A yacht's autopilot ram swivels on an upright post that stands in an iron foot on the steering shelf. Measuring up from the foot's sole, the foot has a 22 mm bore that ends at its 43 mm wide top face at 25 mm, and a recess below, 44 mm wide and 11.5 mm deep. The ram's spherical plain bearing has a 20 mm bore, is 16 mm wide and is centred at 52 mm; an M10 bolt from above clamps its inner ring. Around it the ram's lug has a 35 mm bore that reaches down to 32 mm. The lug must tilt 5 degrees in any direction and meet a firm stop just beyond that. Thrust is horizontal, up to 11.9 kN either way, in salty damp. We need 400 a year.

Thrust acts 27 mm above the foot, so the post is a short cantilever with 320 N·m at its root. A 22 mm spigot alone would see about 300 MPa, so a 39 mm flange sits on the foot's top face. An M20 × 1.5 nut in the recess, at 180 N·m, pulls it down with roughly 45 kN.

The post is turned from 316 bar, for the salt. Annealed, that is too soft for the nut: 45 kN in the thread's 17.7 mm relief is 183 MPa, and with some 80 MPa of twist from tightening it comes to 230 MPa, where the bar yields from about 200 MPa. Before the post is made, the bar must change to duplex stainless 1.4462, which yields from 450 MPa. At the bearing's seat the 19.6 mm neck, hollow for the M10 thread, carries 11.9 kN × 8 mm = 95 N·m, or about 138 MPa. Fillets of 1, 3 and 2 mm soften the steps from there down. As drawn, the 1 mm fillet keeps the bearing off its shoulder: it reaches 21.6 mm across, but a ring of this size may have a chamfer of only 0.3 mm, and then rides up by 0.13 mm. Before the post is made, this fillet must be sunk 0.2 mm into the shoulder's face.

The collar between 28 and 38 mm is a cone, 30.8 to 32.6 mm across. A lug tilted by 5.2 degrees lies along its side instead of hitting an edge. The post ends 0.5 mm below the bearing ring's top, so the bolt clamps the ring and not the post.

The model, in OpenSCAD:

```openscad
// Pivot post.

$fn = 96;
eps = 0.01;

M10 = [10, 1.5];
M20F = [20, 1.5];
RELIEF_CUT = 2.3;  // what the relief of a 1.5 pitch takes off the diameter, DIN 76
PRESS = 0.03;
POINT = 0.3;  // height of a drill's point over its diameter
AXIS_H = 52;
TILT_STOP = 5.2;
CONE_H = 25;

POST_D = 22;
POST_FLANGE_D = 39;
POST_FLANGE_TOP = 28;
POST_COLLAR_TOP = 38;
POST_SHOULDER_D = 24;
POST_TAP = 20;
POST_BASE = 0.5;
POST_SPIGOT_AT = 16;
POST_RELIEF_W = 3.15;
POST_UNDERCUT = 0.2;

PIVOT_BORE = 20;
PIVOT_OD = 35;
PIVOT_W = 16;
PIVOT_SEAT = PIVOT_OD - 0.02;

function unit(v) = v / norm(v);

// Arc in an inner corner p, whose sides leave it along u and v.
function inner_arc(p, u, v, radius) =
    let (
        half = acos(u * v) / 2,
        way = unit(u + v),
        centre = p + way * radius / sin(half),
        middle = atan2(-way[1], -way[0]),
        steps = $fn / 4
    )
    [for (i = [0 : steps])
        let (a = middle + (90 - half) * (1 - 2 * i / steps))
        centre + radius * [cos(a), sin(a)]];

// Radius and height of each corner of a turned profile.
// A row is [diameter, z], [diameter, z, chamfer] or, for an inner corner, [diameter, z, 0, fillet].
function broken(profile) =
    let (
        n = len(profile),
        points = [for (row = profile) [row[0] / 2, row[1]]]
    )
    [for (k = [0 : n - 1])
        let (
            row = profile[k],
            p = points[k],
            u = unit(points[(k + n - 1) % n] - p),
            v = unit(points[(k + 1) % n] - p)
        )
        each len(row) == 2 ? [p]
            : len(row) == 3 ? [p + u * row[2], p + v * row[2]]
            : inner_arc(p, u, v, row[3])];

// The sketch of a turned piece about Z; the profile runs upward.
module half_section(outside) {
    polygon(broken(concat(outside, [[0, outside[len(outside) - 1][1]], [0, outside[0][1]]])));
}

// A groove's section, from its root diameter outward.
module groove_section(root, z, width, outside) {
    translate([root / 2, z])
        square([(outside + 1 - root) / 2, width]);
}

// A tapped hole with its drill's point, that runs down from z = 0.
module tap_section(thread, depth, drill_depth) {
    drill = thread[0] - thread[1];
    polygon([
        [0, -drill_depth - POINT * drill],
        [drill / 2, -drill_depth],
        [drill / 2, -depth],
        [thread[0] / 2, -depth],
        [thread[0] / 2, eps],
        [0, eps]
    ]);
}

POST_SEAT = AXIS_H - PIVOT_W / 2;
POST_TOP = POST_SEAT + PIVOT_W - 0.5;

// the lug's bore lies against it: the tilt stop
function collar_d(z) =
    round(10 * (PIVOT_SEAT - 2 * (AXIS_H - z) * sin(TILT_STOP)) / cos(TILT_STOP)) / 10;

POST_NECK_D = PIVOT_BORE - 2 * POST_UNDERCUT;  // DIN 509
POST = [
    [M20F[0], POST_BASE, 1.1],
    [M20F[0], POST_SPIGOT_AT],
    [POST_D + PRESS, POST_SPIGOT_AT, 0.5],
    [POST_D + PRESS, CONE_H],
    [POST_FLANGE_D, CONE_H, 0.3],
    [POST_FLANGE_D, POST_FLANGE_TOP, 0.3],
    [collar_d(POST_FLANGE_TOP), POST_FLANGE_TOP, 0, 2],
    [collar_d(POST_COLLAR_TOP), POST_COLLAR_TOP],
    [POST_SHOULDER_D, POST_COLLAR_TOP, 0, 3],
    [POST_SHOULDER_D, POST_SEAT, 0.2],
    [POST_NECK_D, POST_SEAT, 0, 1],
    [POST_NECK_D, POST_SEAT + 1.75],
    [PIVOT_BORE - 0.01, POST_SEAT + 2.5],
    [PIVOT_BORE - 0.01, POST_TOP, 0.8]
];

module post() {
    rotate_extrude()
        difference() {
            half_section(POST);
            groove_section(M20F[0] - RELIEF_CUT, POST_SPIGOT_AT - POST_RELIEF_W, POST_RELIEF_W, M20F[0]);
            translate([0, POST_TOP])
                tap_section(M10, POST_TAP, POST_TAP + 4);
        }
}

post();
```
